This strip closes the back of a UAV's right wing and carries the aileron's hinges. Datum: the hinge line, measured outboard from the wing's root.
- The hinge line sweeps 21° forward. The strip's rear face must stay 1.5 mm ahead of it.
- It meets the root rib at 0 and ends flush with the wing's tip face at 916.5 mm, where the mitres are 21° and 30° from square.
- Skins of 0.4 mm lie over it. At its rear face the wing is 10 mm deep. Ahead of that the upper skin rises at 7° and the lower falls at 5°, measured fore and aft.
- Wing ribs end 7.5 mm ahead of the hinge line.
- Five hinge shanks, 3.9 mm thick, enter at 45, 150, 400, 650 and 880 mm and reach 16 mm from the hinge line.
- The control rod pulls with up to 67 N.
- 25 a year.

A long, thin strip loaded across its length wants straight grain, so it is sawn from spruce. The space between the ribs and the hinge gap fixes its width at 6 mm.

Top and bottom are bevelled to the two skin slopes, so both skins bed on a full glue face. That makes it 9.2 mm high at the rear and 10.5 mm at the front. The bevels allow for the sweep, because the slopes are given fore and aft and the strip lies at 21° to that.

The 4 mm hinge holes go right through. The shanks are longer than the strip is thick, and their barbed ends stand out in front, where glue can key round them. The ends are cut at 21° to lie flat on the root rib, and at 30° to finish flush with the tip face.

The part in build123d (millimetres):

```python
"""Right rear spar. The hinge line is the X axis, with the wing's root at 0; outboard is -X, forward is -Y and up is +Z."""

import math
from build123d import *

SPAN = 2500
PLY = 2
HANDS = (1, -1)  # left, right
BOOM_X = 349
BOOM_D = 18
CHEEK = 0.5
SOCKET_HALF = BOOM_D / 2 + CHEEK
WING_X = BOOM_X + SOCKET_HALF + PLY
SKIN = 0.4
WINGLET_T = 3
TOE = 9
TIP_X = SPAN / 2 - WINGLET_T - 1.5 - WING_X
SWEEP, HINGE_Y, HINGE_GAP, SPAR_W, SPAR_H = 21, 514, 3, 6, 10  # the hinge line sweeps forward
SPAR_FRONT, SPAR_BACK = HINGE_GAP / 2, HINGE_GAP / 2 + SPAR_W
WING_ARCS = {1: ((94, 520), 7), -1: ((65, 370), 5)}  # brow and crest radius at the root, and the slope of the straight run
TAIL_RIB_W = 24
TAIL_SLOPE = 2.4
TAIL_SPAR_H = 8
AILERON, ELEVATOR, SURFACE_EDGE = (70, SPAR_H), (55, TAIL_SPAR_H), 2
AILERON_GAP = 3
ELEVATOR_HALF = 342
CORE_POCKETS = {AILERON: (36, 38, 42), ELEVATOR: (24, 32, 30)}  # holes that lighten a core: diameter, distance from the hinge, pitch
HINGE_D = 4
HINGE_REACH = 16
AILERON_HINGES, ELEVATOR_HINGES = (45, 150, 400, 650, 880), (-300, -100, 100, 300)
AILERON_HORN = dict(at=(101, 506), foot=(42, 38), blade=5, root=8, ball=(6, 54), screws=(-12, 16), rows=(20, 38))  # screws along the hinge, in rows behind it
ELEVATOR_HORN = dict(at=(17, 994.5), foot=(20, 24), blade=0, root=5, ball=(-7.5, 24), screws=(-6.5, 6.5), rows=(14.5, 24))
CORE_HOLE = 5.5


def sin(degrees):
    return math.sin(math.radians(degrees))


def cos(degrees):
    return math.cos(math.radians(degrees))


def tan(degrees):
    return math.tan(math.radians(degrees))


LOW = (Align.CENTER, Align.CENTER, Align.MAX)


def outline(points, radius=0):
    """A polygon with rounded corners."""
    turn = sum(a[0] * b[1] - a[1] * b[0] for a, b in zip(points, [*points[1:], points[0]]))
    with BuildSketch() as shape:
        Polygon(*(points if turn > 0 else points[::-1]), align=None)
        if radius:
            fillet(shape.vertices(), radius)
    return shape.sketch


def sawn(section, ends, holes=()):
    """A strip along X; its ends as (x, mitre), its holes as (mouth, diameter, depth)."""
    with BuildPart() as bar:
        with BuildSketch(Plane.YZ.offset(ends[0][0] - 50)):
            add(section)
        extrude(amount=ends[1][0] - ends[0][0] + 100, dir=(1, 0, 0))
        for (x, mitre), keep in zip(ends, (Keep.TOP, Keep.BOTTOM)):
            split(bisect_by=Plane((x, 0, 0), z_dir=(cos(mitre), -sin(mitre), 0)), keep=keep)
        for mouth, d, depth in holes:
            with Locations(mouth):
                Cylinder(d / 2, depth, align=LOW, mode=Mode.SUBTRACT)
    return bar.part


HINGE_LENGTH = (TIP_X - HINGE_Y * tan(TOE)) / (cos(SWEEP) - sin(SWEEP) * tan(TOE))


def fixed_spar_section(high, slopes, sweep=0):
    """Bevelled to lie between the skins."""
    upper, lower = ([(-y, side * (high / 2 - SKIN / cos(slope) + (y - SPAR_FRONT) * tan(slope) / cos(sweep))) for y in (SPAR_BACK, SPAR_FRONT)] for side, slope in zip(HANDS, slopes))
    return [*lower, *upper[::-1]]


def wedge_slope(surface):
    chord, high = surface
    return math.degrees(math.atan2((high - SURFACE_EDGE) / 2, chord - SPAR_FRONT))


def wedge_section(surface, front, rear):
    """Between a control surface's skins."""
    half = lambda y: surface[1] / 2 - SKIN / cos(wedge_slope(surface)) - (y - SPAR_FRONT) * tan(wedge_slope(surface))
    return [(front, -half(front)), (rear, -half(rear)), (rear, half(rear)), (front, half(front))]


def face_of(surface, side=1):
    """The upper or lower face of a control surface, Z pointing out of it."""
    slope = wedge_slope(surface)
    return Rot(0, 90 - 90 * side, 0) * Pos(0, 0, surface[1] / 2 + SPAR_FRONT * tan(slope)) * Rot(-slope, 0, 0)


def wing_strip_ends(gap, hand):
    """Where a strip along the hinge is cut, and at which mitres: along the root rib, and along the winglet."""
    return sorted([(hand * gap / cos(SWEEP), -hand * SWEEP), (hand * (HINGE_LENGTH - gap / cos(SWEEP + TOE)), -hand * (SWEEP + TOE))])


def horn_screws(sizes, middle, hand=1):
    """On the surface's upper face."""
    return [(hand * (middle + along), row) for row in sizes["rows"] for along in sizes["screws"]]


AILERON_HORN_ALONG = AILERON_HORN["at"][0] * cos(SWEEP) + (HINGE_Y - AILERON_HORN["at"][1]) * sin(SWEEP)
AILERON_SCREWS = {hand: horn_screws(AILERON_HORN, AILERON_HORN_ALONG, hand) for hand in HANDS}
ELEVATOR_SCREWS = horn_screws(ELEVATOR_HORN, ELEVATOR_HORN["at"][0])
ELEVATOR_ENDS, TAIL_SPAR_HALF = [(-ELEVATOR_HALF, 0), (ELEVATOR_HALF, 0)], BOOM_X + TAIL_RIB_W / 2


def hinge_holes(spots, way):
    return [(Plane((x, 0, 0), z_dir=(0, -way, 0)).location, HINGE_D, HINGE_REACH + 1) for x in spots]


def core_pockets(surface, ends, screws):
    """Evenly along a core, but not under the horn."""
    (d, y, pitch), ((start, _), (end, _)) = CORE_POCKETS[surface], ends
    count = int((end - start - d) // pitch)
    spots = [(start + end + (2 * k + 1 - count) * pitch) / 2 for k in range(count)]
    return [(Pos(x, y, surface[1] / 2), d, 2 * surface[1] + d / 2) for x in spots if min(abs(x - screw_x) for screw_x, _ in screws) > d]


def surface_strips(name, surface, ends, hinges, screws):
    posts = [(face_of(surface) * Pos(x, y, 0), CORE_HOLE, surface[1] + 3) for x, y in screws]
    return {f"{name} spar": (wedge_section(surface, SPAR_FRONT, SPAR_BACK), ends, hinge_holes(hinges, 1)),
            f"{name} core": (wedge_section(surface, SPAR_BACK, surface[0]), ends, hinge_holes(hinges, 1) + posts + core_pockets(surface, ends, screws))}


def wing_strips(side, hand):
    hinges = [hand * along for along in AILERON_HINGES]
    return {f"{side} rear spar": (fixed_spar_section(SPAR_H, [WING_ARCS[face][1] for face in HANDS], SWEEP), wing_strip_ends(0, hand), hinge_holes(hinges, -1)),
            **surface_strips(f"{side} aileron", AILERON, wing_strip_ends(AILERON_GAP, hand), hinges, AILERON_SCREWS[hand])}


STRIPS = {  # section, ends and holes
    **wing_strips("Left", 1), **wing_strips("Right", -1), **surface_strips("Elevator", ELEVATOR, ELEVATOR_ENDS, ELEVATOR_HINGES, ELEVATOR_SCREWS),
    "Tail spar": (fixed_spar_section(TAIL_SPAR_H, (TAIL_SLOPE, TAIL_SLOPE)), [(-TAIL_SPAR_HALF, 0), (TAIL_SPAR_HALF, 0)], hinge_holes(ELEVATOR_HINGES, -1))}
name = "Right rear spar"

corners, ends, holes = STRIPS[name]

result = sawn(outline(corners), ends, holes)
```
